This board closes the top of a machine stand in a print room and carries a 132 kg embossing machine on four loose rubber pads, each 74 mm across. Measured from the stand's middle and the front of its legs, the pads stand 335 mm to either side, at 130 and 620 mm back; the stand is 764 mm wide and 720 mm deep, and two side rails, 40 mm wide with an 8 mm slot, run front to back with their middles 322 mm out. Cables hang down from 745 mm back, people brush past the edges, and ten boards are needed a year.

The board has to spread four pad loads, shut the stand from above and stay easy to wipe. The pads carry 132 x 9.81 / 4 = 324 N each on average, only 0.08 MPa under a 74 mm face. The pad's middle lies over the side rail, so the board doesn't have to span the stand with that load.

I choose 10 mm phenolic laminate, cut and drilled on the router. It needs no paint, and ten a year need no tooling.

The board measures 804 x 760 mm, 20 mm beyond the stand on every side. Its rear edge ends at 740 mm and stays clear of the cables. The corners have a 12 mm radius for people passing. Left square, the upper and lower edges of routed laminate are sharp enough to cut a hand that brushes past, so both have a 1 mm chamfer all round.

Four countersunk M6 holes lie over the rail slots, 55 mm from the stand's front and back. Their heads sit flush and clear of the pads. The pads need no holes, because the machine rests on them.

CAD program (CadQuery, mm):

```python
"""Stand top."""

import cadquery as cq

SIDES = (-1, 1)
CLEAR = {3: 3.4, 4: 4.5, 5: 5.5, 6: 6.6, 8: 9, 10: 11, 12: 13.5}
CELL = 40
STAND_W, STAND_D = 764, 720
LEG_X = STAND_W / 2 - CELL
SIDE_RAIL_X = LEG_X - CELL / 2
BOARD_T, TOP_OVER = 10, 20
TOP_SCREWS = [(s * SIDE_RAIL_X, y) for s in SIDES for y in (55, STAND_D - 55)]
TABLE_R = 12
EDGE_CHAMFER = 1  # routed laminate is sharp

top = (
    cq.Workplane("XY", origin=(0, -TOP_OVER, 0))
    .box(STAND_W + 2 * TOP_OVER, STAND_D + 2 * TOP_OVER, BOARD_T, centered=(True, False, False))
    .edges("|Z")
    .fillet(TABLE_R)
    .faces("|Z")
    .edges()
    .chamfer(EDGE_CHAMFER)
    .faces(">Z")
    .workplane(origin=(0, 0, BOARD_T))
    .pushPoints(TOP_SCREWS)
    .cskHole(CLEAR[6], 2.24 * 6, 90)
)

result = top
```
